A toothed belt idler needs a fixed axle. There are two in each filling machine and 400 a year.

Take the front face of the tensioner as zero. The tensioner is aluminium, 8 mm thick, with a reamed 8.5 mm hole that the axle must never work loose from. In front of it is a 12 mm plate with a slot 25 mm wide. The bought idler runs on two ball bearings with a spacer: bore 5 mm, inner rings 7.6 mm outside, 18.7 mm long overall. Its rear face belongs at 11.5 mm. It must slip on by hand and be held endways.

A carriage passes over the end. Its underside is at 28 mm, but a groove in it, 26 mm wide and in line with the idler, has its floor at 33 mm. The belt's two spans together pull sideways on the idler's middle with up to 240 N. The air may carry oil mist.

The axle is a stepped stud, turned from 42CrMo4 bar and blackened. Its rear end is 8.54 mm in diameter and 8 mm long, for a press fit in the tensioner. A 12 mm collar stops it at the face and braces it against tilting.

The collar narrows to 7 mm before the idler's seat at 11.5 mm. That shoulder touches only the 7.6 mm inner ring, so the bearing turns freely. The journal is 4.99 mm, a hand fit in the 5 mm bore.

The pull acts 9.35 mm beyond the shoulder. The bending moment is 240 × 9.35 = 2,240 N mm; on a modulus of 12.2 mm³ that is 184 MPa, well within this steel.

A groove 0.8 mm wide and 4 mm in diameter, just past the idler, takes a spring clip. The end stands at 32.2 mm and clears the carriage by 0.8 mm. Journal and groove are turned in one clamping, the press seat in a collet.

The model, in OpenSCAD:

```openscad
// Idler stud.

$fn = 96;

LEAD_IN = 0.5;
PLATE = 12;  // the slotted plate in front of the tensioner
WHEEL_LOW = -0.5;
WHEEL_H = 18.7;
STUD_PRESS = 8.54;
STUD_JOURNAL = 4.99;  // the idler slips on by hand
TENSIONER_T = 8;

press = STUD_PRESS / 2;
journal = STUD_JOURNAL / 2;
seat = PLATE + WHEEL_LOW;
clip = seat + WHEEL_H;

// Half section about z, from radius and height.
rotate_extrude()
    polygon([
        [0, -TENSIONER_T],
        [press - LEAD_IN, -TENSIONER_T],
        [press, LEAD_IN - TENSIONER_T],
        [press, 0],
        [6, 0],
        [6, seat - 2],
        [3.5, seat - 2],
        [3.5, seat],
        [journal, seat],
        [journal, clip],
        [2, clip],
        [2, clip + 0.8],
        [journal, clip + 0.8],
        [journal, clip + 1.7],
        [journal - 0.3, clip + 2],
        [0, clip + 2]
    ]);
```
